- Floor of a six-rotor drone's hub. It ties six arm hinges, two legs, a power board and a battery tray together.
- Datum: hub centre, x along the side arms.
- Hinges every 60° from +x, each on M2.5 screws 71 and 91 mm out, 9 mm either side of the arm's line.
- Leg blocks underneath: M3 at x = ±66 and ±91, y = ±22.5.
- Power board above, with copper on its underside, 3 mm over the plate: M3 on a 45 mm square.
- Battery tray below: M3 posts at 45 (x) by 90 mm (y).
- The battery lead drops over the rear edge, on the y axis.
- A folded arm hangs with its inner side 100.7 mm from the centre. The edge of its socket's collar swings at 12.0 mm about the pivot, which lies 108 mm out and 9.5 mm over the plate.
- Landing: 50 N a leg, which puts 3.8 N m on each block. Used outdoors.
- Screws are 6 mm (hinges) and 16 mm (blocks), so keep the plate under 2 mm.
- 400 a year, as light as possible.

The plate must carry leg moments into the hinges, stay light and not short the board above it. I choose G10 laminate, 1.5 mm thick and routed from sheet. Aluminium would weigh nearly half as much again, and carbon sheet conducts.

The outline has twelve sides, 200 mm across flats, so each hinge sits behind a flat. Its rim stays 0.7 mm clear of a hanging arm's side. The collar passes closer as the arm folds: the rim's upper edge is √(8² + 9.5²) = 12.4 mm from the pivot, which leaves 0.4 mm. A notch front and rear has a scooped floor 92 mm from the centre, and the lead drops through the rear one.

Material comes out in four 19 x 14 mm windows between hinges and two rhombs on the y axis. All their inside corners have a 1.5 mm radius for the router. Holes are 2.8 mm for M2.5 and 3.2 mm for M3. Four spare M3 holes lie on the axes.

The weak place is the strip between the leg bolts and the hinge screws. I estimate 170 MPa there in a drifting landing, about half the laminate's strength; a drop test must confirm it.

The part in FreeCAD (millimetres):

```python
"""Bottom plate."""

import FreeCAD as App
import Part
from FreeCAD import Vector
from math import cos, radians, sin

ARMS = 6
CLEAR = {2: 2.2, 2.5: 2.8, 3: 3.2}
PLATE = 1.5
CORNER = 1.5                    # inside corners of routed windows
HUB_APOTHEM = 100
HUB_CORNER = 5
NOTCH_HALF, NOTCH_EDGE, NOTCH_FLOOR = 17, 94, 92
HINGE_SCREW_R, HINGE_SCREW_Y = (71, 91), 9
BOTTOM_WINDOW, BOTTOM_WINDOW_R, BOTTOM_WINDOW_ANGLE = (19, 14), 63, 36
RHOMB, RHOMB_Y = (26, 19), 45
SPARE_HOLE_X = 44
SPARE_HOLE_Y = 61
TRAY_HOLES = (45, 90)
PIVOT_R = 108
BLOCK_BOLT_X, BLOCK_BOLT_Y = (66, 91), 22.5
BOARD_HOLES = 45


def corners(x_pitch, y_pitch):
    """The four places of a rectangular pattern."""
    return [(sx * x_pitch / 2, sy * y_pitch / 2) for sx in (-1, 1) for sy in (-1, 1)]


def turned(point, angle):
    c, s = cos(radians(angle)), sin(radians(angle))
    return point[0] * c - point[1] * s, point[0] * s + point[1] * c


HINGE_HOLES = [(r - PIVOT_R, side * HINGE_SCREW_Y) for r in HINGE_SCREW_R for side in (-1, 1)]
HUB_HOLES = [turned((x + PIVOT_R, y), 360 / ARMS * k) for k in range(ARMS) for x, y in HINGE_HOLES]
BLOCK_HOLES = [(x, side * BLOCK_BOLT_Y) for x in BLOCK_BOLT_X for side in (-1, 1)]


def round_upright(solid, radius):
    """Fillet the upright edges of a plate."""
    return solid.makeFillet(radius, [e for e in solid.Edges if e.BoundBox.ZLength > PLATE / 2])


def drills(diameter, points):
    return [Part.makeCylinder(diameter / 2, PLATE, Vector(x, y, 0)) for x, y in points]


def hub_outline(scooped):
    """Twelve sides, with a shallow notch fore and aft, whose floor is scooped or straight."""
    radius = HUB_APOTHEM / cos(radians(90 / ARMS))
    flank = [turned((radius, 0), (k - (ARMS - 1) / 2) * 180 / ARMS) for k in range(ARMS)]
    flank = [(NOTCH_HALF, -NOTCH_EDGE), *flank, (NOTCH_HALF, NOTCH_EDGE)]
    edges = []
    for side in (1, -1):
        edges += Part.makePolygon([Vector(side * x, side * y, 0) for x, y in flank]).Edges
        start = Vector(side * NOTCH_HALF, side * NOTCH_EDGE, 0)
        end = Vector(-side * NOTCH_HALF, side * NOTCH_EDGE, 0)
        if scooped:
            edges.append(Part.Arc(start, Vector(0, side * NOTCH_FLOOR, 0), end).toShape())
        else:
            edges.append(Part.makeLine(start, end))
    hub = Part.Face(Part.Wire(edges)).extrude(Vector(0, 0, PLATE))
    hub = round_upright(hub, HUB_CORNER)
    return hub.cut(drills(CLEAR[2.5], HUB_HOLES)
                   + drills(CLEAR[3], [(-SPARE_HOLE_X, 0), (SPARE_HOLE_X, 0)]))


def wire_windows(radius, angle):
    return [App.Placement(Vector(*turned((radius, 0), a), 0), App.Rotation(Vector(0, 0, 1), a))
            for a in (angle, 180 - angle, 180 + angle, -angle)]


def rhomb(length, width, corner=0):
    points = [(length / 2, 0), (0, width / 2), (-length / 2, 0), (0, -width / 2), (length / 2, 0)]
    wire = Part.makePolygon([Vector(x, y, 0) for x, y in points])
    shape = Part.Face(wire).extrude(Vector(0, 0, PLATE))
    if corner:
        shape = round_upright(shape, corner)
    return shape


outline, window = hub_outline(scooped=True), rhomb(*RHOMB, CORNER)

length, width = BOTTOM_WINDOW
wire_window = round_upright(Part.makeBox(length, width, PLATE, Vector(-length / 2, -width / 2, 0)), CORNER)

cutters = [wire_window.transformed(place.toMatrix())
           for place in wire_windows(BOTTOM_WINDOW_R, BOTTOM_WINDOW_ANGLE)]
cutters += [window.translated(Vector(0, y, 0)) for y in (-RHOMB_Y, RHOMB_Y)]
cutters += drills(CLEAR[3], [*corners(*TRAY_HOLES), *corners(BOARD_HOLES, BOARD_HOLES),
                             *[(side * x, y) for x, y in BLOCK_HOLES for side in (-1, 1)]])
cutters += drills(CLEAR[3], [(0, -SPARE_HOLE_Y), (0, SPARE_HOLE_Y)])

result = outline.cut(cutters)
Part.show(result)
```
